In a powered leg exoskeleton this link joins the hip's drive pulley to the sliding knee carrier, and sets the hip-to-knee distance from 410 to 470 mm in 15 mm steps. From the hip axis, the 15 mm thick pulley offers a 30 mm shaft, four M6 threads on a 26 mm radius at 45° to the link, two more 72 mm down and 20 mm to each side, and a 10 mm dowel 50 mm down; the joint leaves 17 mm of room beside it. The carrier has a flat seat between lips 64.1 mm apart, with four M8 threads 36 mm apart across, in rows 222 and 252 mm above the knee axis. The link carries 1,000 N acting 140 mm to the inside of its middle plane, and 315 N·m of hip torque; six a year, indoors.

The 1,000 N acts 140 mm to one side, so it bends this bar the flat way, and thickness is what counts. I mill it from 15.88 mm 7075-T6, nearly all the room there is. At a row of two 9 mm holes 46 mm of width remains: 140 N·m gives 72 MPa, and the 315 N·m in plane adds about 40. That is far below yield, but a 12.7 mm bar would bow almost twice as much.

The bar is 64 mm wide to slide between the lips. Seven rows of holes, 15 mm apart from 158 to 248 mm below the axis, give all five lengths, because the carrier's two rows are 30 mm apart and share them.

At the top a 36 mm radius hub runs into the bar with 40 mm fillets. Shaft bore and dowel hole locate it; the dowel alone would see 315 / 0.05 = 6.3 kN. The six M6 heads are sunk 6.5 mm. The two far screws make the pulley back the link.

The model, in FreeCAD:

```python
"""Thigh link."""

import math
import FreeCAD as App
import Part
from FreeCAD import Vector

THIGH_STEP, THIGH_SETTINGS = 15, range(5)  # 410 to 470, for wearers of 1.7 to 1.9 m
LINK_T = 15.88
CLEAR = {3: 3.4, 4: 4.5, 5: 5.5, 6: 6.6, 8: 9, 12: 13}  # clearance holes
LEAD_IN = 0.5
HUB_R, BOLT_R, FAR_BOLTS, HUB_DOWEL_R, HUB_SINK = 36, 26, (20, 72), 50, (11, 6.5)
DOWEL_FIT = 10.03
SEAT_D = 30
SEAT_PLAY = 0.06
LINK_W, LINK_FILLET, THIGH_LINK_L = 64, 40, 260
SLIDER_SCREW_X = 18
SLIDER_SCREW_DEPTH = 158


def polar(radius, angle):
    return radius * math.cos(math.radians(angle)), radius * math.sin(math.radians(angle))


def hub_bolts():
    """Four round the shaft, and two near the rim, so that the pulley backs its link."""
    return [*(polar(BOLT_R, 45 + 90 * k) for k in range(4)), *((k * FAR_BOLTS[0], -FAR_BOLTS[1]) for k in (1, -1))]


def fitted_bore(radius, y):
    """A bore through the link, with a lead-in at its lower mouth."""
    return [
        Part.makeCylinder(radius, LINK_T, Vector(0, y, 0)),
        Part.makeCone(radius + LEAD_IN, radius, LEAD_IN, Vector(0, y, 0)),
    ]


def outline(length):
    """The hub's circle, blended into a bar with rounded lower corners."""
    half, corner = LINK_W / 2, 4
    angle = math.degrees(math.acos((half + LINK_FILLET) / (HUB_R + LINK_FILLET)))
    blend = Vector(*polar(HUB_R + LINK_FILLET, -angle), 0)
    right = [
        Vector(*polar(HUB_R, -angle), 0),
        blend + Vector(*polar(LINK_FILLET, 180 - angle / 2), 0),
        Vector(half, blend.y, 0),
        Vector(half, corner - length, 0),
        Vector(half - corner, corner - length, 0) + Vector(*polar(corner, -45), 0),
        Vector(half - corner, -length, 0),
    ]
    left = [Vector(-p.x, p.y, 0) for p in right]
    curves = [
        Part.Arc(right[0], Vector(0, HUB_R, 0), left[0]),
        Part.Arc(left[0], left[1], left[2]),
        Part.LineSegment(left[2], left[3]),
        Part.Arc(left[3], left[4], left[5]),
        Part.LineSegment(left[5], right[5]),
        Part.Arc(right[5], right[4], right[3]),
        Part.LineSegment(right[3], right[2]),
        Part.Arc(right[2], right[1], right[0]),
    ]
    return Part.Wire([curve.toShape() for curve in curves])


def link(length, settings):
    """A bar that is bolted to a pulley at its origin, with the holes by which the limb's length is set."""
    bar = Part.Face(outline(length)).extrude(Vector(0, 0, LINK_T))
    cuts = fitted_bore((SEAT_D + SEAT_PLAY) / 2, 0) + fitted_bore(DOWEL_FIT / 2, -HUB_DOWEL_R) + settings
    for x, y in hub_bolts():
        cuts.append(Part.makeCylinder(CLEAR[6] / 2, LINK_T, Vector(x, y, 0)))
        cuts.append(Part.makeCylinder(HUB_SINK[0] / 2, HUB_SINK[1], Vector(x, y, LINK_T - HUB_SINK[1])))
    return bar.cut(cuts).removeSplitter()


def slider_screws(settings=(0,)):
    """Below the hip's axis: the slider's four screws at these settings."""
    rows = sorted({setting + k for setting in settings for k in (0, 2)})
    return [(k * SLIDER_SCREW_X, -SLIDER_SCREW_DEPTH - row * THIGH_STEP) for k in (-1, 1) for row in rows]


holes = [Part.makeCylinder(CLEAR[8] / 2, LINK_T, Vector(x, y, 0)) for x, y in slider_screws(THIGH_SETTINGS)]

result = link(THIGH_LINK_L, holes)
Part.show(result)
```
